A drone's boom folds sideways about this upright pin, by hand, through 130 degrees, several times a day.

- It passes two aluminium ears with 5.00 mm reamed holes. Their outer faces are 44 mm apart, and each ear is 5.2 mm thick.
- Between the ears it turns in two bronze bushes of 5 mm bore, each 12.5 mm long, with their middles 20.5 mm apart.
- The rotor's 33 N of thrust acts 304 mm away and tries to tip the boom, which loads the pin as a couple between the ears.
- It goes in from above and must not work loose in vibration. The depot takes it out with hand tools to change a boom.
- Rain and dust; no regular greasing.
- 600 a year.

The tipping moment is 33 N x 304 mm = 10 N·m. With the ears' middles 38.8 mm apart, each takes 260 N. On a 4.97 mm shank that is 13 MPa in shear. Bending weighs more: each ear's force acts 9.15 mm from the middle of the nearest bush, which makes 2.4 N·m and 200 MPa. The pin's hardened steel yields above 1000 MPa, so wear matters more than strength.

I turn the pin from stainless 420, harden it to 48 HRC and grind the shank. It then resists rust and keeps its surface against the bronze. The shank is 0.03 mm under the reamed hole, so it slides in by hand with little play.

A 9 mm head, 2.5 mm high, rests on the upper ear. Below the lower ear a groove, 4 mm across and 0.75 mm wide, takes a standard E-clip. The groove lies outside the ears, so the weakened section carries no bending. The clip comes off with a screwdriver. A chamfered end finds the holes.

The part in CadQuery (millimetres):

```python
"""Hinge pin."""

import cadquery as cq

PIN_D = 5
FORK_HALF = 22
PIN_PLAY = 0.03

r, groove = (PIN_D - PIN_PLAY) / 2, -2 * FORK_HALF - 0.1

# Section of radius, height points, revolved about z
result = (
    cq.Workplane("XZ")
    .polyline([
        (0, 2.5),
        (4.1, 2.5),
        (4.5, 2.1),
        (4.5, 0),
        (r, 0),
        (r, groove),
        (2, groove),
        (2, groove - 0.75),
        (r, groove - 0.75),
        (r, groove - 1.7),
        (r - 0.4, groove - 2.1),
        (0, groove - 2.1),
    ])
    .close()
    .revolve(360, (0, 0, 0), (0, 1, 0))
)
```
